A robot's head shell has an opening in its left side, through which the camera and its leads are reached. It needs a removable cover. Ten a year.

Datum: neck axis and the head's base; x left, y back, z up, in mm.

- The opening is a polygon through (y, z), with corner radii: (−48, 167) r16, (−52, 99) r30, (−4, 45) r10, (40, 99) r30, (38, 177) r20.
- The cover should continue the head's outside. Its half width is 60 at z = 21, 73 at 69, 79 at 134 and 75 at 177. Sections are superellipses of exponent 3.2, about 124 forward and 70 back at z = 134. The shell is 3 thick.
- A rib inside, with its face at x = 60, has M3 threads at (−4, 61) and (−4, 157).
- Air must get out past a 2 W camera.
- It carries only the push of a hand, and is painted white to match the chest; the head shell is graphite.

A doubly curved piece needed ten times a year would never repay a mould, so it is printed from PA12 powder and painted.

It is a 3 mm piece of the head's own surface, cut 0.3 mm inside the opening all round, which leaves room for paint and for taking it out. Two 10 mm posts run inward to the rib at x = 60, so a push goes into the rib and not into the opening's edge. Each post is counterbored from outside and leaves 2.5 mm under the M3 head, which sits deep and out of sight.

Three 3.5 mm holes in a row let air out. Above them is a raised ring, 30 mm outside and 22 inside, with a 10 mm hole at its centre. The ring's flat face stands 1.5 mm beyond the head's widest point.

The model, in FreeCAD:

```python
"""Ear cover left. Heights are the whole robot's: the head's base lies at z = 1491."""

import math
import FreeCAD as App
import Part
from FreeCAD import Vector

CLEARANCE = {2: 2.2, 2.5: 2.7, 3: 3.4, 4: 4.5, 5: 5.5, 6: 6.6, 8: 9}
CAP_HEAD = {2: 3.8, 2.5: 4.5, 3: 5.5, 4: 7, 5: 8.5, 6: 10}
HEAD_Z = 1491
HEAD_TOP = 1700
HEAD_WALL = 3
PLAY = 0.3
HEAD_ROWS = [(HEAD_Z, 47, 96, 44, 2.8), (1512, 60, 112, 48, 3), (1560, 73, 121, 62, 3.2), (1625, 79, 124, 70, 3.2), (1668, 75, 116, 66, 3.2), (1690, 58, 96, 48, 3), (HEAD_TOP, 24, 58, 10, 2.4)]
EAR = [(-48, 1658, 16), (-52, 1590, 30), (-4, 1536, 10), (40, 1590, 30), (38, 1668, 20)]


def polar(radius, angle):
    return radius * math.cos(math.radians(angle)), radius * math.sin(math.radians(angle))


def outline(corners):
    """A polygon through (y, z, corner radius)."""
    bends = []
    for before, here, after in zip([corners[-1], *corners], corners, [*corners[1:], corners[0]]):
        p, radius = Vector(0, here[0], here[1]), here[2]
        a = (Vector(0, before[0], before[1]) - p).normalize()
        b = (Vector(0, after[0], after[1]) - p).normalize()
        half = a.getAngle(b) / 2
        reach = radius / math.tan(half)
        middle = (a + b).normalize() * (radius / math.sin(half) - radius)
        bends.append((p + a * reach, p + middle, p + b * reach))
    edges = []
    for bend, following in zip(bends, [*bends[1:], bends[0]]):
        edges.append(Part.Arc(*bend).toShape())
        edges.append(Part.LineSegment(bend[-1], following[0]).toShape())
    return Part.Face(Part.Wire(edges))


def rods(d, start, end, spots):
    """Cylinders along x between two distances, one at each (y, z)."""
    return [Part.makeCylinder(d / 2, end - start, Vector(start, y, z), Vector(1, 0, 0)) for y, z in spots]


def even(rows, count):
    """Rows at even steps, on curves that pass through the given ones and never overshoot them."""
    steps = [math.hypot(b[0] - a[0], max(abs(v - u) for u, v in zip(a[1:4], b[1:4]))) for a, b in zip(rows, rows[1:])]
    rates = [[(v - u) / h for u, v in zip(a, b)] for a, b, h in zip(rows, rows[1:], steps)]
    slopes = [rates[0], *([2 * p * q / (p + q) if p * q > 0 else 0 for p, q in zip(a, b)] for a, b in zip(rates, rates[1:])), rates[-1]]
    starts, out = [sum(steps[:k]) for k in range(len(steps) + 1)], []
    for i in range(count):
        s = i * starts[-1] / (count - 1)
        k = max(j for j in range(len(steps)) if starts[j] <= s)
        t, h = (s - starts[k]) / steps[k], steps[k]
        out.append([(1 + 2 * t) * (1 - t) ** 2 * a + t * (1 - t) ** 2 * h * p + t * t * (3 - 2 * t) * b + t * t * (t - 1) * h * q for a, b, p, q in zip(rows[k], rows[k + 1], slopes[k], slopes[k + 1])])
    return out


def skin_point(row, angle):
    z, width, front, back, n = row
    c, s = polar(1, angle)
    reach = (abs(c) ** n + abs(s) ** n) ** (-1 / n)
    return Vector(width * c * reach, (back - front) / 2 + (back + front) / 2 * s * reach, z)


def skin(rows, inset=0, count=20):
    """A smooth body through rows, or what lies so far inside it."""
    angles = [90 + 11.25 * k for k in range(32)]
    rows, wires = even(rows, count), []
    for k, row in enumerate(rows):
        below, above, points = rows[max(k - 1, 0)], rows[min(k + 1, count - 1)], []
        for angle in angles:
            across = skin_point(row, angle + 1) - skin_point(row, angle - 1)
            normal = across.cross(skin_point(above, angle) - skin_point(below, angle)).normalize()
            if k in (0, count - 1):
                normal = Vector(normal.x, normal.y, 0) * (1 / (1 - normal.z**2))
            points.append(skin_point(row, angle) - normal * inset)
        curve = Part.BSplineCurve()
        curve.interpolate(Points=points, PeriodicFlag=True, Parameters=[float(i) for i in range(len(points) + 1)])
        wires.append(Part.Wire([curve.toShape()]))
    return Part.makeLoft(wires, True, False, False, 8)


EAR_RIB_X, EAR_SCREWS, EAR_GRIP = 60, [(-4, 1552), (-4, 1648)], 2.5
EAR_RING, EAR_RING_AT, EAR_VENTS = (30, 22, 10), (-12, 1626), [(y, 1603) for y in (-22, -12, -2)]

mid_wall = skin(HEAD_ROWS, HEAD_WALL / 2)
rib_end = EAR_RIB_X + 30

posts = [post.common(mid_wall) for post in rods(10, EAR_RIB_X, rib_end, EAR_SCREWS)]

boss_top = HEAD_ROWS[3][1] + 1.5
boss = rods(EAR_RING[0], EAR_RIB_X, boss_top, [EAR_RING_AT])[0]
boss = boss.cut(rods(EAR_RING[1], EAR_RIB_X, rib_end, [EAR_RING_AT])[0])
boss = boss.cut(mid_wall)

cover = outline(EAR).makeOffset2D(-PLAY).extrude(Vector(100, 0, 0))
cover = cover.common(skin(HEAD_ROWS)).cut(skin(HEAD_ROWS, HEAD_WALL))
cover = cover.multiFuse([*posts, boss])

holes = rods(EAR_RING[2], EAR_RIB_X, rib_end, [EAR_RING_AT])
holes += rods(3.5, EAR_RIB_X, rib_end, EAR_VENTS)
holes += rods(CLEARANCE[3], EAR_RIB_X, rib_end, EAR_SCREWS)
holes += rods(CAP_HEAD[3] + 0.7, EAR_RIB_X + EAR_GRIP, rib_end, EAR_SCREWS)
for hole in holes:
    cover = cover.cut(hole)

result = cover
Part.show(result)
```
